The right servo's lid needs something to seat on and screw into, since the skin round it is only 1.0 mm thick. The skin opening is 84 × 57, centred at x 456, z 329.5, with x outboard from the centre line, z from the feet and y from the chord plane (back negative). Four 2.2 mm tapping screws stand ±38 and ±24.5 from that centre and are undone at service. The lid is 1.12 deep at its edge.

The servo hangs from the lid. Its case reaches outboard to x 500.25, beyond the opening's ledge, with its top at y -36 and z from 314 to 334; to come out it rises 3 and then slides 7 inboard. A rib at x 474 leaves room 73 long, centred on the lid, with a straight floor at y -35.3, which is 10 deep at mid-length. The lid passes on a rod force of about 105 N. It works flooded in sea water, and 40 a year are needed.

I make a ring that is bonded under the skin, printed in PA12 powder so that its top follows the wing's curve without a tool.

Outside it measures 98 × 71 mm, a 7 mm lap on the skin for the bond. Inside it is 78 × 51 mm, which leaves a 3 mm ledge under the lid. It begins 1.12 mm below the outer surface and ends at 6 mm, so it is 4.9 mm thick. The wing thins toward the tail while the floor of the rib's notch runs straight, so the ring clears that floor by 1.8 mm at its tail end and by over 4 mm at its front. Lengthwise, 1 mm is left at each end of the notch. At the corners, 8 mm square pads surround 1.7 mm pilot holes for the tapping screws.

The outboard bar would block the servo, whose case reaches 5 mm past the ledge. I relieve its underside up to y -40.5 over 26 mm. That leaves 4.5 mm over the case for its 3 mm lift, and 2 to 3 mm of bar to carry the ledge.

CAD program (FreeCAD, mm):

```python
"""Right cover frame."""

import math
import FreeCAD as App
import Part
from FreeCAD import Vector

BACK = -1
RIGHT, LEFT = 1, -1
SIDES = (RIGHT, LEFT)
GLUE = 0.12  # bond line
REACH = 200  # length of a cut that goes right through
TIP_X = 908
LE_ROOT, LE_TIP = 643, 338
TE_ROOT, TE_TIP = 51, 45
THICKNESS, CREST = 0.21, 0.3
TE_LAND = 1  # keeps the skins apart: the wing floods and drains along its trailing edge
SKIN = 1.0
LINING = SKIN + GLUE
BLEND_X = (300, 340)
FRAME_LAP = 7
FRAME_LEDGE = 3
SERVO_Y = -26
SERVO_Z = 324
ARM_X = 456
COVER = (84, 57)
COVER_Z = 329.5
COVER_FRAME_DEPTH = 6
COVER_SCREWS = [(ARM_X + a * (COVER[0] / 2 - 4), COVER_Z + b * (COVER[1] / 2 - 4)) for a in SIDES for b in SIDES]
PILOT = {2.2: 1.7, 2.9: 2.3}


def leading(x):
    return LE_ROOT + (LE_TIP - LE_ROOT) * abs(x) / TIP_X


def trailing(x):
    return TE_ROOT + (TE_TIP - TE_ROOT) * abs(x) / TIP_X


def chord_point(x, share):
    return leading(x) - share * (leading(x) - trailing(x))


def crown(x, z):
    """Height over the chord plane behind the crest; ahead of it, the level to which the flank climbs."""
    chord = leading(x) - trailing(x)
    u = max((leading(x) - z) / chord, CREST)
    height = 5 * THICKNESS * chord * (0.2969 * u ** 0.5 - 0.126 * u - 0.3516 * u ** 2 + 0.2843 * u ** 3 - 0.1015 * u ** 4)
    return height + TE_LAND * ((u - CREST) / (1 - CREST)) ** 2


def flank(u):
    """Share of the crown's height, from the outline (u = 0) to the shoulder (u = 1)."""
    return max(1 - max(1 - u, 0) ** 2.33, 0) ** 0.5


def row_points(x):
    z0, z1 = leading(x), chord_point(x, CREST)
    plan = [(z0 + (z1 - z0) * u, u) for u in (0, 0.012, 0.05, 0.12, 0.22, 0.35, 0.5, 0.66, 0.83, 1)]
    width, run, count = z0 - z1, z1 - trailing(x), 10
    start = 0.16 * width * count / run
    for t in (k / count for k in range(1, count + 1)):
        aft = run * (start * t + (1 - start) * t * t * (0.25 + 1.75 * t - t * t))
        plan.append((z1 - aft, 1 + aft / width))
    return [Vector(x, BACK * crown(x, z) * flank(u), z) for z, u in plan]


def aerofoil(x, depth):
    """The row of points at x, moved depth under the surface."""
    here, after = row_points(x), row_points(x + 1)
    out = []
    for j, p in enumerate(here):
        across = after[j] - p
        steps = [b - a for a, b in zip(here[j - 1:j + 1], here[j:j + 2])] if j else [Vector(0, BACK, 0)]
        along = Vector()
        for s in steps:
            along = along + s * (1 / s.Length ** 2)
        normal = across.cross(along).normalize() * BACK
        q = p - Vector(0, normal.y, normal.z) * (depth / (1 - normal.x ** 2))
        out.append(Vector(q.x, BACK * max(BACK * q.y, 0.2) if j else 0, q.z if j < len(here) - 1 else p.z))
    return out


def curve(points):
    spline = Part.BSplineCurve()
    spline.interpolate(
        Points=points,
        Parameters=[float(j) for j in range(len(points))],
        InitialTangent=Vector(0, points[1].y, 0),
        FinalTangent=points[-1] * 1.5 - points[-2] * 2 + points[-3] * 0.5,
    )
    return spline.toShape()


def section(one, other):
    """A closed section between two rows of points."""
    return Part.Wire([
        curve(one),
        Part.makeLine(one[-1], other[-1]),
        curve(other),
        Part.makeLine(other[0], one[0]),
    ])


def wing_layer(outer, inner):
    sections = [section(aerofoil(x, outer), aerofoil(x, inner)) for x in (BLEND_X[1], TIP_X)]
    return Part.makeLoft(sections, True, True)


def seat(skin, x, z):
    """The point on the outside of the skin over (x, z), and the outward normal there."""
    line = Part.LineSegment(Vector(x, BACK * REACH, z), Vector(x, 0, z))
    hit = line.intersectCS(skin.Surface)[0][0]
    point = Vector(hit.X, hit.Y, hit.Z)
    normal = skin.normalAt(*skin.Surface.parameter(point))
    if normal.y * BACK < 0:
        normal = normal * -1
    return point, normal


def block(x0, x1, y0, y1, z0, z1):
    return Part.makeBox(x1 - x0, y1 - y0, z1 - z0, Vector(x0, y0, z0))


def rounded_block(x, z, width, height, radius):
    """A block centred on (x, z) that reaches from the chord plane out through the back."""
    body = block(x - width / 2, x + width / 2, -REACH, 0, z - height / 2, z + height / 2)
    return body.makeFillet(radius, [e for e in body.Edges if e.Length > REACH - 1])


def cover_plan(grow=0.0):
    return rounded_block(ARM_X, COVER_Z, COVER[0] + 2 * grow, COVER[1] + 2 * grow, 1.6)


def make_right_cover_frame():
    pads = [rounded_block(x, z, 8, 8, 2) for x, z in COVER_SCREWS]
    opening = cover_plan(-FRAME_LEDGE).cut(pads)
    part = cover_plan(FRAME_LAP).cut(opening)
    part = part.common(wing_layer(LINING, COVER_FRAME_DEPTH))

    skin = Part.makeLoft([Part.Wire([curve(aerofoil(x, 0))]) for x in (BLEND_X[1], TIP_X)], False, True).Faces[0]
    for x, z in COVER_SCREWS:
        point, normal = seat(skin, x, z)
        part = part.cut(Part.makeCylinder(PILOT[2.2] / 2, 8, point - normal * 8, normal))

    # lets the servo's case slide under
    part = part.cut(block(ARM_X, TIP_X, SERVO_Y - 14.5, 0, SERVO_Z - 13, SERVO_Z + 13))
    return part


result = make_right_cover_frame()
Part.show(result)
```
